A servo motor's rear ball bearing, 20 × 47 × 14, must not move along the shaft, or the encoder's gap changes. This part holds its outer ring against a pull of 196 N toward the rotor; 20,000 a year.

Datum is the bearing's face on the rotor side. The outer ring's face runs from 38.4 to 45.8 mm across. The hub round it is 62 across and lies 0.25 mm behind that face. The hub has three 3.2 mm holes, 1.5 deep, on a 55 circle starting at 90°. Three M3 screws come through from behind on a 53.6 circle starting at 30°, and end 3 mm in front of the datum. A 28 mm shaft turns in the middle.

A ring-shaped circuit board, 79.5 mm inside, lies 0.4 to 2 mm in front of the datum. Its 2.2 mm leads must not fall through to the rotor.

A flat stamped ring does all of it. DC01 is soft enough to half shear and tap, and zinc plating protects it.

The 40 mm bore clears the shaft and leaves the plate bearing on the outer ring from 40 to 45.8. Since the ring stands 0.25 proud of the hub, the screws' force goes into the bearing. The plate is 3 mm thick, which gives each M3 screw 3 mm of thread and ends level with its tip. The pull is 196 / 3 = 65 N a screw.

Three half-sheared pegs, 3 mm across and 1.5 high, drop into the hub's holes and bring the threads in line with screws that come from the far side. They cost no extra piece.

The outside is 76 mm, larger than the hub needs. It leaves 1.75 mm to the circuit board all round, too narrow for a 2.2 mm lead.

The model, in OpenSCAD:

```openscad
// Bearing clamp. Three half-sheared pegs place it on the shield's hub. It reaches out to the connection board, and so keeps the leads off the rotor.
//
// z = 0 is the face toward the rotor, and z runs toward the bearing, whose face, the datum, is at z = 3.

$fn = 96;
eps = 0.01;

SHIELD_BORE = 40;
CLAMP_OD = 76;
CLAMP_T = 3;
CLAMP_PCD = 53.6;
CLAMP_ANGLE = 30;
CLAMP_PEG_D = 3;
CLAMP_PEG_H = 1.5;
CLAMP_PEG_PCD = 55;
CLAMP_SCREW_D = 3;

module circle_of(pcd, count, first) {
    for (k = [0 : count - 1])
        rotate([0, 0, first + 360 * k / count])
            translate([pcd / 2, 0, 0])
                children();
}

module clamp() {
    difference() {
        cylinder(d = CLAMP_OD, h = CLAMP_T);
        translate([0, 0, -eps])
            cylinder(d = SHIELD_BORE, h = CLAMP_T + 2 * eps);
        circle_of(CLAMP_PCD, 3, CLAMP_ANGLE)
            translate([0, 0, -eps])
                cylinder(d = CLAMP_SCREW_D, h = CLAMP_T + 2 * eps);
        circle_of(CLAMP_PEG_PCD, 3, CLAMP_ANGLE + 60)
            translate([0, 0, -eps])
                cylinder(d = CLAMP_PEG_D, h = CLAMP_PEG_H + eps);
    }
    circle_of(CLAMP_PEG_PCD, 3, CLAMP_ANGLE + 60)
        translate([0, 0, CLAMP_T - eps])
            cylinder(d = CLAMP_PEG_D, h = CLAMP_PEG_H + eps);
}

clamp();
```
